In a crimped data plug, this contact joins one stranded wire to one spring wire of the jack. Heights z are from the plug's contact face, x from the contact's middle, in mm.
- The housing offers two slots, 0.35 wide, from x ±0.55 to ±1.4, starting at z 0.95. The bar between them has its underside at z 1.1.
- The jack's wire slides along an edge at z 0.58, for 750 matings.
- The wire lies along x in a 1.1 bore centred at z 3.05 or 3.55; the space above either is open to z 4.1. Insulation 0.9 to 1.0, conductor 0.48, strands about 0.16.
- It ships 1.5 short of home, held in place, with the bore from z 2.5 up left free. A tool then drives it home, and it must not back out.
- Current: 1.5 A.
- Quantity: 16,000,000 a year, all alike for both wire heights.

Sixteen million small, flat, springy conductors point to phosphor bronze strip, 0.35 thick, stamped in a progressive die. Nickel plating covers the blade, and gold over it takes the rubbing of the jack's wire.

The outline is a U. Its bridge runs from z 0.58 to 1.1 and seats on the housing's bar, which sets the contact height. A round relief of radius 0.15, centred on each inner corner of the U, clears the bar's square edges at x ±0.55. Fillets of 0.15 there would meet those edges first, and hold the contact edge up to 0.15 short of home, at z 0.43, unless the tool crushes the bar. The reliefs leave 0.37 of the bridge's height and 0.70 of each leg's width, both more than the strip's thickness. The contact edge's ends are rounded to 0.4.

Both legs end in points at z 4.0. The highest conductor, in a 0.9 wire against the far wall, reaches 4.1 - 0.45 + 0.24 = 3.89, so one blade pierces either row. With fillets in the U, which would stop it 0.15 short, the points would reach only 3.85 and end inside that conductor; the reliefs prevent this too. Shipped 1.5 low, the points stand at 2.5 and leave the bore free. Coining thins them to 0.15, about one strand, so that they part the strands.

Each leg has two barbs that reach 0.1 past the slot's end. They slope towards the points, so they slide in and bite on the way out. The one nearer the point grips as shipped, the other once home.

The part in CadQuery (millimetres):

```python
"""Blade."""

import cadquery as cq

PLUG_H = 6.6
CONTACT_Z = PLUG_H - 6.02
AXIS_Z = PLUG_H / 2
BORE_D = 1.1
STAGGER = 0.5
FAR_Z = AXIS_Z + STAGGER / 2
BLADE_T = 0.35
BLADE_L = 2.8
BLADE_R = 0.4
LEG_W, BRIDGE_Z, RELIEF_R = 0.85, 1.1, 0.15
BARB, BARB_ROOT, BARB_ZS = 0.1, 0.05, (2.1, 3.0)
POINT_L, POINT_W, COIN, PRONG_Z = 0.7, 0.08, 0.1, FAR_Z + BORE_D / 2 - 0.1
PRONG_X = (BLADE_L - LEG_W) / 2
SIDES = (1, -1)


def both_sides(half):
    """Corners of a symmetric outline from those of its right half."""
    return half + [(-u, v) for u, v in reversed(half)]


def blade_corners():
    """Half the outline: contact edge and a barbed leg, pointed to pierce the wire"""
    outer, inner = BLADE_L / 2, BLADE_L / 2 - LEG_W
    barbs = [c for z in BARB_ZS for c in ((outer - BARB_ROOT, z - 0.05), (outer + BARB, z))]
    point = [(PRONG_X + s * POINT_W / 2, PRONG_Z) for s in SIDES]
    return [(outer, CONTACT_Z), (outer, BARB_ZS[0] - 0.5), *barbs, (outer - BARB_ROOT, PRONG_Z - POINT_L), *point,
            (inner, PRONG_Z - POINT_L), (inner, BRIDGE_Z)]


blade = (
    cq.Workplane("XZ")
    .polyline(both_sides(blade_corners()))
    .close()
    .extrude(BLADE_T / 2, both=True)
)
# The ends of the contact edge
blade = blade.edges("|Y").edges("<Z").fillet(BLADE_R)

# Reliefs in the U's inner corners clear the square edges of the housing's bar, so that the bridge seats on it
relief = (
    cq.Workplane("XZ")
    .pushPoints([(s * (BLADE_L / 2 - LEG_W), BRIDGE_Z) for s in SIDES])
    .circle(RELIEF_R)
    .extrude(BLADE_T, both=True)
)
blade = blade.cut(relief)

# The points are coined on both faces to a wedge as thin as a strand, so that they part the strands
coin = (
    cq.Workplane("YZ")
    .polyline([(BLADE_T / 2, PRONG_Z - POINT_L), (BLADE_T / 2, PRONG_Z), (BLADE_T / 2 - COIN, PRONG_Z)])
    .close()
    .extrude(BLADE_L, both=True)
)
blade = blade.cut(coin).cut(coin.mirror("XZ"))

result = blade
```
